The visible shell of a levelling foot under a home battery. It takes the weight from the foot's screw and encloses a disc and a rubber pad.

Heights are from the floor, on the foot's axis.

- Screw: an 8 mm spigot passes down through the shell; its shoulder, 14 mm across, bears on the shell at 28.5 mm.
- A 21 mm hexagon starts at 29 mm, and a spanner must reach it from the side.
- Disc: 43 mm across, from 14 to 18 mm high, drawn up by the spigot.
- Pad: 45.8 mm across up to 14 mm; below 2 mm it widens to a sole 50 mm across, on which the shell's edge stands.
- Load: 0.85 kN through the shoulder.
- Wet floors, brooms and shoes.
- 40,000 a year.

The weight arrives on a small ring round the spigot and has to spread to a foot 50 mm wide. A cone does that in thin sheet, mostly by compression along its slope. At its small end, 850 / (π × 14 × 1 × sin 32°) = 36 N/mm², so 1 mm is enough.

The cone falls from 28.5 mm to a shoulder at 18 mm, which also keeps the shell clear of a spanner on the hexagon. It passes about 0.3 mm from the disc's upper edge, so it settles on the disc before it can sink far. The 8.2 mm hole fits the spigot.

Below the shoulder the wall is 48 mm across outside and 46 mm inside, which leaves 0.1 mm round the pad. The last 2 mm flare to 50 mm, so the edge ends flush with the sole.

I chose 304 because a coating would be scraped off at floor level. The shell is drawn from a round blank, restruck, trimmed, pierced and polished; its bends have 2 mm inside radii.

The part in OpenSCAD (millimetres):

```openscad
// Foot cup.

$fn = 180;

SOLE_D = 50;
SOLE_H = 2;
CUP_D = 48;
CUP_SHOULDER = 18;
CUP_TOP = 28.5;
CUP_TOP_D = 14;
CUP_T = 1;
SPIGOT_D = 8;

r = CUP_D / 2;
flare = tan(25);

function unit(v) = v / norm(v);

// The section of a sheet t thick that lies left of the line through points, with the given inside radii.
module bent(points, t, radii) {
    last = len(points) - 1;
    normals = [for (i = [0 : last - 1])
        let (d = unit(points[i + 1] - points[i])) [-d.y, d.x]];

    // Each entry is a point on the line and the normal there.
    bends = [for (i = [1 : last - 1])
        let (
            m = normals[i - 1],
            n = normals[i],
            turn = asin(cross(m, n)),
            // signed radius of the line, positive where it turns left
            lr = turn > 0 ? radii[i - 1] + t : -radii[i - 1],
            centre = points[i] + lr * (m + n) / (1 + m * n),
            start = atan2(m.y, m.x),
            steps = ceil($fn * abs(turn) / 360)
        )
        for (k = [0 : steps])
            let (a = start + turn * k / steps, u = [cos(a), sin(a)])
                [centre - lr * u, u]];
    path = concat([[points[0], normals[0]]], bends, [[points[last], normals[last - 1]]]);

    polygon(concat(
        [for (p = path) p[0]],
        [for (i = [len(path) - 1 : -1 : 0]) path[i][0] + t * path[i][1]]
    ));
}

rotate_extrude()
    intersection() {
        bent([
            [SOLE_D / 2 + flare, SOLE_H - 1],
            [r, SOLE_H + (SOLE_D / 2 - r) / flare],
            [r, CUP_SHOULDER],
            [CUP_TOP_D / 2, CUP_TOP],
            [SPIGOT_D / 2 + 0.1, CUP_TOP]
        ], CUP_T, [2, 2, 2]);
        translate([0, SOLE_H])
            square([SOLE_D, CUP_TOP]);
    }
```
